Between a vacuum pump's shaft and its motor sits a hub that takes the drive, carries the cooling fan and clamps a bearing. Positions in mm from the bearing's outer face toward the motor.
- Shaft: 28 across, ends at 56, M12 thread in its end; key 8 × 7 × 50 from 2 to 52, standing 3 proud.
- Bearing: the inner ring, 30 to 42 across, must be clamped endwise. The outer ring begins at 42.2 and stands still.
- Fan: plate 4 thick with a 50.1 hole, seated at 57 from the bearing's side; three M6 on an 80 circle.
- Coupling pins: six shoulder screws on an 80 circle, M8 threads 13 long, shoulders seated at 73.
- The motor's coupling half begins at 80.
- 26.5 N m at 1,440 rpm, in moving air.
- 2,000 a year.

One part does three jobs here, and the bearing sets its front end. A nose 39 mm across presses on the inner ring only; the 50 mm boss behind it would rub on the outer ring.

An M12 screw with a 5 mm washer pulls the hub home. Washer and head are 17 mm high and the motor's half is only 7 mm away, so they sink into a recess 15 mm deep. Its floor lies at 58, 2 mm beyond the shaft's end, so that the screw loads the hub and not the shaft.

The flange is 110 mm across and 16 mm thick, enough for the pins' 13 mm of thread. The fan's three threads lie between the pins on the same circle, and the boss centres the fan.

Cast iron, sand cast and turned, is strong enough: the key presses with 26.5 / 0.014 = 1.9 kN on 42 × 3 mm, or 15 MPa. The hub is blackened.

The part in CadQuery (millimetres):

```python
"""Fan hub."""

import cadquery as cq

KEY_W = 8
KEYWAY_TO = 17.3
BODY_L = 264
CYL_Y = 56
CYL_L = 240
DRIVE_HUB_H = 37
SHAFT_D = 28
COUPLING_D, COUPLING_T, BOSS_D, NOSE_D, NOSE_L, COUPLING_GAP = 110, 16, 50, 39, 12, 7
FAN_HUB_Y = CYL_Y + CYL_L + DRIVE_HUB_H
MOTOR_HUB_L = 60
WASHER_RECESS = (36, 15)
PINS = 6
PIN_R = 40
HOUSING_Y = BODY_L + 1
HOUSING_L = 208
MOTOR_Y = HOUSING_Y + HOUSING_L
FAN_HUB_L = MOTOR_Y - MOTOR_HUB_L - COUPLING_GAP - FAN_HUB_Y  # with the motor's hub home on its shaft's shoulder


def hub(length):
    boss = cq.Workplane("XY").circle(BOSS_D / 2).extrude(length)
    coupling = (
        cq.Workplane("XY", origin=(0, 0, length - COUPLING_T))
        .circle(COUPLING_D / 2)
        .extrude(COUPLING_T)
        .edges("%CIRCLE")
        .chamfer(1)
    )
    shaft = cq.Workplane("XY").circle(SHAFT_D / 2).extrude(length)
    keyway = cq.Workplane("XY").box(KEYWAY_TO, KEY_W, length, centered=(False, True, False))
    return boss.union(coupling).cut(shaft).cut(keyway)


part = hub(FAN_HUB_L)

# the nose clamps the bearing's inner ring
part = part.cut(cq.Workplane("XY").circle(BOSS_D / 2).circle(NOSE_D / 2).extrude(NOSE_L))

result = (
    part.faces(">Z").workplane(origin=(0, 0, 0))
    .hole(*WASHER_RECESS)
    .faces(">Z").workplane(origin=(0, 0, 0))
    .polarArray(PIN_R, 0, 360, PINS)
    .hole(8, COUPLING_T)
    .faces(">Z").workplane(origin=(0, 0, 0))
    .polarArray(PIN_R, 30, 360, 3)
    .hole(6, COUPLING_T)
)
```
